- Second arm of a jaw's four-bar linkage in a toy claw: it guides the jaw so that it hardly turns while closing.
- Datum: the frame pivot at (0, 0). The link turns here on a journal 2.6 mm across and 2.2 mm long.
- The jaw's pin is 31.7 mm away. Its 2.0 mm shank, knurled to 2.1 mm across the crests, must be gripped by the link; the jaw turns above it.
- Pull of up to 15 N between the pins.
- A mirrored twin pivots 8 mm to the side. With the jaws shut, each link points 6° outward from the centreline between them; as the jaws open, it swings out to about 75°. The two must not touch.
- Frame and jaw are 2 mm basswood plywood; 100,000 links a year.

A plain strip is enough, since the load, seen from above, runs straight from pin to pin. It is laser cut from the 2 mm plywood used around it, which leaves 0.1 to 0.2 mm of end play on the journal, as the sheet may be up to 0.1 mm over.

The twin limits the width: the centreline is 4 mm from the pivot. At 5.7 mm wide the strip takes 2.85 mm of that with its side, and up to 3.46 mm with its rear corner as it swings, so the twins stay 1.1 mm apart. Beside the 2.8 mm running hole there is 1.45 mm of wood on each side: 15 / (2 × 1.45 × 2) = 2.6 MPa.

The other hole is 1.9 mm and grips the jaw's pin. The weakest section is here, because the jaw pulls 2.1 mm above the middle of the strip's thickness and bends it: 15 × 2.1 = 31.5 N·mm on (5.7 − 1.9) × 2² / 6 = 2.53 mm³ gives 12.4 MPa, and the pull itself adds 2.0 MPa. Basswood bears about 60 MPa in bending along the grain but far less across it, so the strip must be cut with the grain of the outer plies along its length. Both ends extend 2.8 mm past the hole centres, with 1.3 mm corner radii.

CAD program (build123d, mm):

```python
"""Straight link."""

from build123d import *

SHEET = 2  # basswood plywood, sanded to this or up to 0.1 over
PIN_D = 2
JOURNAL_D = 2.6
RUN_HOLE_D = JOURNAL_D + 0.2
GRIP_HOLE_D = PIN_D - 0.1  # 0.2 tight on the crests of the jaw pin's knurl
LINK_W = 5.7
LINK_END = 2.8
STRAIGHT_L, STRAIGHT_R = 31.7, 1.3

with BuildPart() as link:
    with BuildSketch():
        with Locations((STRAIGHT_L / 2, 0)):
            RectangleRounded(STRAIGHT_L + 2 * LINK_END, LINK_W, STRAIGHT_R)
    extrude(amount=SHEET)
    Hole(RUN_HOLE_D / 2)  # at the frame pivot
    with Locations((STRAIGHT_L, 0)):
        Hole(GRIP_HOLE_D / 2)

result = link.part
```
